A bench-top vacuum glove box needs its floor and back wall, which meet two side walls whose inner faces stand 584 mm apart. Measured from the box's outer lower back edge, the front plate's inner face lies 492 mm forward and the roof's underside 492 mm up, and 35 mm wide stiffening bars are welded outside under the floor and up the back, centred 150 mm either side of the middle. Full vacuum puts 0.1 MPa on every face, all seams must be gas tight, the bare inside is wiped with water and 70% ethanol but never bleach, and a plate-working and machining shop without press tools makes 200 a year.

Floor and back could be two plates with a vacuum seam in the corner. I make them one plate with one bend, so 584 mm of seam, in the corner hardest to wipe, never exists. The inside must stay bare, and without bleach 304 resists the cleaning.

The plate is 8 mm thick. Between the middles of two bars it spans 300 mm, and if the bars hold firm it sees about 0.5 x 0.1 x 300² / 8² = 70 MPa, against a proof stress near 210.

The inside bend radius is 12 mm, 1.5 times the plate, which a press brake forms without a special tool and a cloth can follow. Both legs measure 492 mm from the outer corner. The floor therefore butts against the back of the front plate, and the roof lies on the back's upper edge. The ends are cut square at 584 mm to meet the side walls. There are no holes, so nothing in this plate can leak but its edges.

The model, in build123d:

```python
"""Pan. Floor and back in one bent plate.

Y runs back from the front plate's outer face and Z up from the floor's underside,
so the box's outer lower back edge lies at Y = 500, Z = 0; X = 0 is the middle.
"""

from math import dist, radians, tan
from build123d import *

WIDTH, DEPTH, HEIGHT = 600, 500, 500
KNEE, SLOPE = 220, 24
WALL, BEND_R = 8, 12  # the seams are ground to a vee outside and welded through from both sides
SPAN = WIDTH - 2 * WALL
RUN = (HEIGHT - KNEE) * tan(radians(SLOPE))


def side_outline(inset=0):
    with BuildSketch() as side:
        Polygon((0, 0), (DEPTH, 0), (DEPTH, HEIGHT), (RUN, HEIGHT), (0, KNEE), align=None)
        offset(amount=-inset, kind=Kind.INTERSECTION) if inset else None
        bent = [v for v in side.vertices() if min(dist((v.X, v.Y), p) for p in ((0, KNEE), (DEPTH, 0))) < 2 * WALL]
        fillet(bent, BEND_R + WALL - inset)
    return side.sketch


def shell_section(*corners):
    """What lies within these corners of the wall's section."""
    outside, inside = side_outline(), side_outline(WALL)
    with BuildSketch() as section:
        add(outside)
        add(inside, mode=Mode.SUBTRACT)
        Polygon(*corners, align=None, mode=Mode.INTERSECT)
    return Plane.YZ * section.sketch


section = shell_section((WALL, 0), (DEPTH, 0), (DEPTH, HEIGHT - WALL), (DEPTH - 2 * WALL, HEIGHT - WALL), (WALL, 2 * WALL))
with BuildPart() as pan:
    extrude(section, amount=SPAN / 2, both=True)

result = pan.part
```
